This upright joins a field robot's crossbeam to the fork of a driven wheel. Take the middle of the beam joint as datum. The beam offers four M8 places on a 100 × 100 mm square, in flat flanges 124 mm wide overall. The fork has the same square, 400 mm lower and in the same vertical plane.

At the motor's peak, the pull at the ground and the weight on the wheel put 310 N m into the beam joint, bending the upright fore and aft. A 7.5 mm motor cable must run down it, sheltered from plants, with an inline plug whose holder is 18 mm wide and stands 16 mm high. Users also hang brackets on it, with M8 at 100 mm pitch.

It lives outdoors in dew and mud. We need 60 a year.

The cable wants a hollow and the joints want flat flanges, so I fold a hat from stainless 304: 124 mm wide, 40 deep, with a 68 mm crown. Its 60 × 36 mm hollow takes cable and plug. Laser and press brake need no special tool for 60 a year.

Bending of the whole section is mild. The flange at the bolts decides the thickness. 310 N m over rows 100 mm apart pulls each of two bolts with 1.55 kN, 16 mm from the web. If 50 mm of flange carries that, 4 mm sheet sees about 185 MPa. 3 mm would see 330 and yield.

The leg is 524 mm long: 500 between the outer rows, and 12 beyond each. Six pairs of 9 mm holes at 100 mm pitch serve both joints and leave two rows free for brackets. The flanges' outer corners are rounded by 4 mm.

The model, in build123d:

```python
"""Drive leg. The origin is midway between the top two holes, 50 above the middle of the beam joint; x runs down the leg, and the flanges meet beam and fork on z = 0."""

from build123d import *

X = Vector(1, 0, 0)
Z = Vector(0, 0, 1)
CLEAR = {3: 3.4, 4: 4.5, 5: 5.5, 6: 6.6, 8: 9, 10: 11}  # clearance holes
PITCH, EDGE = 100, 12  # bolt grid, and its distance from the edges
HAT_W = PITCH + 2 * EDGE
HAT_CROWN = 68
HAT_D = 40
BEAM_T = 4  # of the beams and the drive legs
ROW = (-PITCH / 2, PITCH / 2)
LONG_LEG_L = 5 * PITCH + 2 * EDGE


def folded(points, t, plane):
    """Section of a sheet that lies to the left of the points, with square bends of one thickness inside radius."""
    corners = [Vector(p) for p in points]
    left = [Z.cross((b - a).normalized()) * t for a, b in zip(corners, corners[1:])]
    inner = [corners[0] + left[0], *(p + a + b for p, a, b in zip(corners[1:], left, left[1:])), corners[-1] + left[-1]]
    with BuildSketch(plane) as section:
        with BuildLine():
            Polyline(*corners, *inner[::-1], close=True)
        make_face()
        for p, q, a, b in zip(corners[1:], inner[1:], left, left[1:]):
            outside, inside = (p, q) if a.cross(b).Z > 0 else (q, p)
            fillet(section.vertices().sort_by_distance(inside)[0], t)
            fillet(section.vertices().sort_by_distance(outside)[0], 2 * t)
    return section.sketch


def holes(points, d, plane=Plane.XY):
    with BuildSketch(plane) as pattern:
        with Locations(*points):
            Circle(d / 2)
    return pattern.sketch


t = BEAM_T
start = -EDGE
length = LONG_LEG_L
stations = [k * PITCH for k in range(6)]

flange, crown, top = HAT_W / 2, HAT_CROWN / 2 - t, HAT_D - t
with BuildPart() as hat:
    extrude(folded([(-flange, 0), (-crown, 0), (-crown, top), (crown, top), (crown, 0), (flange, 0)], t, Plane.YZ.offset(start)), length, dir=X)
    fillet(hat.edges().filter_by(Axis.Z).filter_by(lambda e: abs(e.center().Y) > flange - 1), 4)
    extrude(holes([(x, y) for x in stations for y in ROW], CLEAR[8]), t, mode=Mode.SUBTRACT)

result = hat.part
```
